Central housing of a small sealed servo; 10,000 a year. Datum: the face under the gears, z = 0; x from mid-length.

- Passes a 40.5 × 20.5 opening. Top case joins at z = +3.9, bottom cover at −15.9; M2 screws on 35.5 × 15.5 from both sides.
- Motor below at x = −9.8: 17 across, 20 long, face at −2.5, pilot 3.98, screws at y = ±6, a 2.1 locating hole at x = −15.5.
- A bush 5.04 across and 2.3 long ends at z = 6.4 on the motor's axis, inside a rotating hat of 7.6 bore. Below it, a 15.9 wheel centred on x = −0.8 meshes with the motor pinion at z = 0.2 to 1.2.
- Another such bush at x = −0.8 ends at z = 0.2.
- Output bearing 5 × 13 × 4 at x = 10.2, top at −0.3, loaded with 425 N; 17.45 gear above.
- Potentiometer: face at −5.5, pilot 6.98, screws at x = 5.2, y = ±6.3.
- Board: upper face at −19.3, screws at x = −1.8, y = ±6.7.
- Must conduct motor heat; splash outside.

Everything here hangs on shaft lines that must agree, so I mill the piece from solid 6061-T6, with the deck and all gear-side seats in one set-up. The aluminium also carries the motor's heat outward.

The upper bush has to stand above the motor pinion. A hollow tower, 7 mm across, holds it and leaves 0.3 mm to the hat all round. Its 4 mm bore centres the motor's pilot, in line with the bush. A window 1.6 mm high lets the wheel in to the pinion.

The deck is 2.5 mm thick over the motor and 5.5 mm at the output, where it takes the bearing and leaves a floor under its outer ring. The gear room is 17.8 mm wide, so the 17.45 mm gear clears side walls of 1.1 mm. Two posts reach down to the board. A 1.2 mm lip guides the cover and carries the seam seal. Two spigots round opposite screws locate the top case, and black anodising protects the outside.

The model, in FreeCAD:

```python
"""Middle case. Origin on the deck."""

import math
import FreeCAD as App
import Part
from FreeCAD import Vector

LENGTH, WIDTH, CORNER_R = 40, 20, 1.2
COVER_H = 7.7
MIDDLE_H = 19.8
SEAM = COVER_H + MIDDLE_H  # the upper one
EDGE_BREAK = 0.1
SCREW_X, SCREW_Y = 35.5, 15.5
SCREW_D = 2
SCREW_PITCH = 0.4
TAP_DEPTH = 5.8
TAP_DRILL_DEPTH = 7
CUT_CORNER, BLEND_R = 5.8, 4.7
WALL, LIP_PLAY, LIP_H, BAY_INSET = 0.9, 0.1, 1.2, 1.6
LEAD_IN = 0.3
DECK_T = 2.5
ROOM_L, ROOM_W, ROOM_SUNK = 38.2, 17.8, 3.9
DECK = SEAM - ROOM_SUNK  # heights in the gear room count from here
SPIGOT_D, SPIGOT_H, SPIGOT_PLAY = 3, 1.2, 0.02
MESH_1 = (0.3, 8, 52, 0.45, -0.45)
OUTPUT_X = 10.2
CENTRE_X = OUTPUT_X - 11  # the output gear and its pinion stand 11 apart
MOTOR_X = CENTRE_X - MESH_1[0] * (MESH_1[1] + MESH_1[2]) / 2
GEAR_GAP = 0.25
FIRST_W = 1
SECOND_W = 1.3
OUTPUT_W = 5
PINION_PROUD = 0.1
CROWN_T = 1.5
BUSH_D = 5
BUSH_L = 2.3
BUSH_PROUD = 0.2
BUSH_DEPTH = BUSH_L - BUSH_PROUD
FIRST_Z = BUSH_PROUD
SECOND_Z = FIRST_Z + FIRST_W + GEAR_GAP
OUTPUT_Z = SECOND_Z + SECOND_W + GEAR_GAP  # underside of the output gear
THIRD_Z = OUTPUT_Z + OUTPUT_W + GEAR_GAP
HAT_H = THIRD_Z - GEAR_GAP - SECOND_Z
SECOND_PINION_Z = SECOND_Z + HAT_H - CROWN_T - PINION_PROUD
TOWER_H = SECOND_PINION_Z - BUSH_PROUD
TOWER_D, WINDOW_H, WINDOW_REACH = 7, 1.6, 8.2
LOWER_BEARING = (5, 13, 4, 7.6)
SEAT_PRESS = 0.01
LOWER_SEAT_D = LOWER_BEARING[1] - SEAT_PRESS
RELIEF_D = 10.5
RELIEF_H = 0.2
SEAT_FLOOR_T = 1.2
LOWER_SEAT_DEPTH = LOWER_BEARING[2] + LEAD_IN
BAY_ROOF_T = LOWER_SEAT_DEPTH + SEAT_FLOOR_T
MOTOR_D = 17
MOTOR_POCKET_D = 17.1
MOTOR_SCREW_Y = 12
PILOT_D = 4
DOWEL_X = -5.7
DOWEL_D = 2
BAY_START, THROAT_W = 0, 10
POT_SCREW_X, POT_SCREW_Y, POT_THREAD_L = -5, 12.6, 3  # off the axis, so that it fits one way round only
POT_PILOT_D = 7
SMALL_D = 1.6
SMALL_PITCH = 0.35
SMALL_CLEAR = 1.8
SMALL_SEAT_D, SMALL_SEAT_DEPTH = 3.5, 0.5
BOARD_Z = 3.3
BOARD_T = 1
POST_X, POST_Y, POST_D, POST_THREAD_L, POST_DRILL_L = -1.8, 13.4, 3.2, 3.8, 4.8
MOTOR_PAD_X, MOTOR_PAD_Y = 4.8, 10.6


def rounded_polygon(corners, radius):
    """A face in XY with all its corners rounded; the corners run counter-clockwise."""
    points = [Vector(x, y, 0) for x, y in corners]
    arcs = []
    for i, p in enumerate(points):
        a = (points[i - 1] - p).normalize()
        b = (points[(i + 1) % len(points)] - p).normalize()
        half = a.getAngle(b) / 2
        reach = radius / math.tan(half)
        middle = p + (a + b).normalize() * (radius / math.sin(half) - radius)
        arcs.append((p + a * reach, middle, p + b * reach))
    edges = []
    for i, arc in enumerate(arcs):
        edges.append(Part.Arc(*arc).toShape())
        edges.append(Part.LineSegment(arc[2], arcs[(i + 1) % len(arcs)][0]).toShape())
    return Part.Face(Part.Wire(edges))


def prism(face, z, height):
    return face.translated(Vector(0, 0, z)).extrude(Vector(0, 0, height))


def cylinder(diameter, height, x, y, z):
    return Part.makeCylinder(diameter / 2, height, Vector(x, y, z))


def hole(diameter, depth, x, y, z=0):
    """A flat-bottomed hole, as a body to cut with: mouth at z, toward -Z."""
    return cylinder(diameter, depth, x, y, z - depth)


def bore_seat(diameter, depth, x, z=0):
    """A flat-bottomed bore with a lead-in, as a body to cut with: mouth at z, toward -Z."""
    lead_in = Part.makeCone(diameter / 2, diameter / 2 + LEAD_IN, LEAD_IN, Vector(x, 0, z - LEAD_IN))
    return hole(diameter, depth, x, 0, z).fuse(lead_in)


def room(inset):
    """The outline of the lip: it passes inside the corner screws."""
    x, y, cut = LENGTH / 2 - inset, WIDTH / 2 - inset, CUT_CORNER - inset * (2 - math.sqrt(2))
    return rounded_polygon([(x, cut - y), (x, y - cut), (x - cut, y), (cut - x, y),
                            (-x, y - cut), (-x, cut - y), (cut - x, -y), (x - cut, -y)], BLEND_R - inset)


def body_outline():
    x, y = LENGTH / 2, WIDTH / 2
    return rounded_polygon([(x, -y), (x, y), (-x, y), (-x, -y)], CORNER_R)


def bay_outline():
    """The bay for the board's parts and the potentiometer."""
    inset = BAY_INSET
    x, y, cut = LENGTH / 2 - inset, WIDTH / 2 - inset, CUT_CORNER - inset * (2 - math.sqrt(2))
    return rounded_polygon([(x, cut - y), (x, y - cut), (x - cut, y),
                            (BAY_START, y), (BAY_START, -y), (x - cut, -y)], BLEND_R - inset)


def oval(length):
    """The outline of the gear room."""
    r = ROOM_W / 2
    x = length / 2 - r
    return Part.Face(Part.Wire([
        Part.LineSegment(Vector(-x, -r, 0), Vector(x, -r, 0)).toShape(),
        Part.Arc(Vector(x, -r, 0), Vector(x + r, 0, 0), Vector(x, r, 0)).toShape(),
        Part.LineSegment(Vector(x, r, 0), Vector(-x, r, 0)).toShape(),
        Part.Arc(Vector(-x, r, 0), Vector(-x - r, 0, 0), Vector(-x, -r, 0)).toShape(),
    ]))


CORNERS = [(sx * SCREW_X / 2, sy * SCREW_Y / 2) for sx in (-1, 1) for sy in (-1, 1)]
SPIGOTS = [CORNERS[0], CORNERS[3]]
MOTOR_SCREWS, POT_SCREWS, POSTS = ([(x, side * pitch / 2) for side in (-1, 1)] for x, pitch in (
    (MOTOR_X, MOTOR_SCREW_Y), (OUTPUT_X + POT_SCREW_X, POT_SCREW_Y), (POST_X, POST_Y)))

lower_seam, post_end = COVER_H - DECK, BOARD_Z + BOARD_T - DECK
case = prism(body_outline(), lower_seam, MIDDLE_H)
case = case.makeChamfer(EDGE_BREAK, [e for e in case.Edges if e.BoundBox.ZLength < 0.01])

# Gear room, and the spigots that locate the top case
case = case.cut(prism(oval(ROOM_L), 0, ROOM_SUNK))
for x, y in SPIGOTS:
    spigot = cylinder(SPIGOT_D - SPIGOT_PLAY, SPIGOT_H, x, y, ROOM_SUNK)
    top = [e for e in spigot.Edges if e.CenterOfMass.z > ROOM_SUNK + SPIGOT_H - 0.01]
    case = case.fuse(spigot.makeChamfer(LEAD_IN, top))

# Lip that guides the cover and carries its seal, bay, motor pocket and the posts for the board
lip = prism(room(WALL + LIP_PLAY), lower_seam - LIP_H, LIP_H)
lip = lip.makeChamfer(LEAD_IN, [e for e in lip.Edges if e.CenterOfMass.z < lower_seam - LIP_H + 0.01])
case = case.fuse(lip).removeSplitter()
bay_bottom = -BAY_ROOF_T - MIDDLE_H
case = case.cut(prism(bay_outline(), bay_bottom, MIDDLE_H))
case = case.cut(Part.makeBox(MOTOR_D, THROAT_W, MIDDLE_H, Vector(MOTOR_X, -THROAT_W / 2, bay_bottom)))
case = case.cut(hole(MOTOR_POCKET_D, MIDDLE_H, MOTOR_X, 0, -DECK_T))
for x, y in POSTS:
    case = case.fuse(cylinder(POST_D, lower_seam - post_end, x, y, post_end))
    case = case.cut(cylinder(SMALL_D, POST_THREAD_L, x, y, post_end))
    case = case.cut(cylinder(SMALL_D - SMALL_PITCH, POST_DRILL_L, x, y, post_end))

# Tower over the motor pinion: one bore centres the motor and takes the bush; the window lets the first wheel in
tower = cylinder(TOWER_D, TOWER_H, MOTOR_X, 0, 0)
window = Part.makeBox(TOWER_D, TOWER_D, WINDOW_H, Vector(CENTRE_X - WINDOW_REACH, -TOWER_D / 2, 0))
case = case.fuse(tower.cut(window)).removeSplitter()
case = case.cut(bore_seat(BUSH_D, BUSH_DEPTH, CENTRE_X))
case = case.cut(bore_seat(BUSH_D, BUSH_DEPTH, MOTOR_X, TOWER_H))
case = case.cut(hole(PILOT_D, TOWER_H + DECK_T, MOTOR_X, 0, TOWER_H))

# Dowel and screws of the motor
case = case.cut(hole(DOWEL_D, DECK_T, MOTOR_X + DOWEL_X, 0))
for x, y in MOTOR_SCREWS:
    case = case.cut(hole(SMALL_SEAT_D, SMALL_SEAT_DEPTH, x, y))
    case = case.cut(hole(SMALL_CLEAR, DECK_T, x, y))

# Seat of the lower bearing; under it the pilot and the threads for the potentiometer
case = case.cut(bore_seat(LOWER_SEAT_D, LOWER_SEAT_DEPTH, OUTPUT_X))
case = case.cut(hole(RELIEF_D, LOWER_SEAT_DEPTH + RELIEF_H, OUTPUT_X, 0))
case = case.cut(hole(POT_PILOT_D, BAY_ROOF_T, OUTPUT_X, 0))
for x, y in POT_SCREWS:
    case = case.cut(hole(SMALL_CLEAR, BAY_ROOF_T - POT_THREAD_L, x, y))
    case = case.cut(hole(SMALL_D, BAY_ROOF_T, x, y))

# M2 threads in both seam faces, the upper ones through the spigots
spigot_top = ROOM_SUNK + SPIGOT_H
for x, y in CORNERS:
    for diameter, depth in ((SCREW_D, TAP_DEPTH), (SCREW_D - SCREW_PITCH, TAP_DRILL_DEPTH)):
        case = case.cut(hole(diameter, SPIGOT_H + depth, x, y, spigot_top))
        case = case.cut(cylinder(diameter, depth, x, y, lower_seam))

result = case.removeSplitter()
Part.show(result)
```
